Our mapping robot's lidar must look over everything else on the deck, and this post holds it up. Lidar and mounting dish weigh 1.1 kg together; the lidar spins at up to 20 turns a second and mustn't set the post swinging.

Heights are from the deck. A foot on the deck has a 20.2 mm socket from 5 to 27 mm, with a cross hole for a 4 mm pin at 12. The dish has the same bore, 25 mm deep, with its pin hole 9 mm below the socket's end. An M5 set screw in the left side of each socket clamps the post, at 17 mm in the foot and 8 mm above the dish's lower end. Both pins lie fore and aft and set the lidar's heading. Its optical centre is 52 mm above the post's top end, and it sees 15 degrees downward. Aerials 137 mm away reach up to 140 mm. The post's top may be at most 246 mm up. Allow 5 g sideways, outdoors. We need 300 a year.

At the aerials the lowest beam has dropped 137 x tan 15° = 37 mm. The post's top must therefore be at least 140 + 37 − 52 = 125 mm above the deck. I make the post 160 mm long, so its top is at 165 and the beam clears the tips by 40 mm.

Drawn 6061 tube, 20 mm across with a 2 mm wall, fits both sockets as it comes and only needs sawing, drilling and anodising. The 5 g load is 54 N, about 175 mm above the foot: 9,450 N mm on 464 mm³, or 20 MPa. Stiffness matters more. With the foot taken as rigid, the post swings at about 64 Hz, well above the lidar's 20.

The 4 mm pin holes are 7 mm from the bottom and 9 mm from the top. Both are drilled in one jig, so they lie parallel and the heading carries through from foot to dish.

The part in build123d (millimetres):

```python
"""Lidar post. Its lower end is at z = 0, 5 mm above the deck; x runs fore and aft."""

from build123d import *

POST_D = 20
FOOT_T = 5
LIDAR_POST_L = 160
LIDAR_POST_WALL = 2
DISH_SOCKET = 25
POST_PIN_D, FOOT_PIN_Z, DISH_PIN_Z = 4, 12, 16  # spring pins along x clock the post in its sockets; the set screws take up the play


def pin_hole(z):
    with BuildSketch(Plane.YZ) as hole:
        with Locations((0, z)):
            Circle(POST_PIN_D / 2)
    return hole.sketch


POST_PIN_ZS = (FOOT_PIN_Z - FOOT_T, LIDAR_POST_L - DISH_SOCKET + DISH_PIN_Z)

with BuildPart() as post:
    with BuildSketch():
        Circle(POST_D / 2)
        Circle(POST_D / 2 - LIDAR_POST_WALL, mode=Mode.SUBTRACT)
    extrude(amount=LIDAR_POST_L)
    for z in POST_PIN_ZS:
        extrude(pin_hole(z), amount=POST_D, both=True, mode=Mode.SUBTRACT)

result = post.part
```
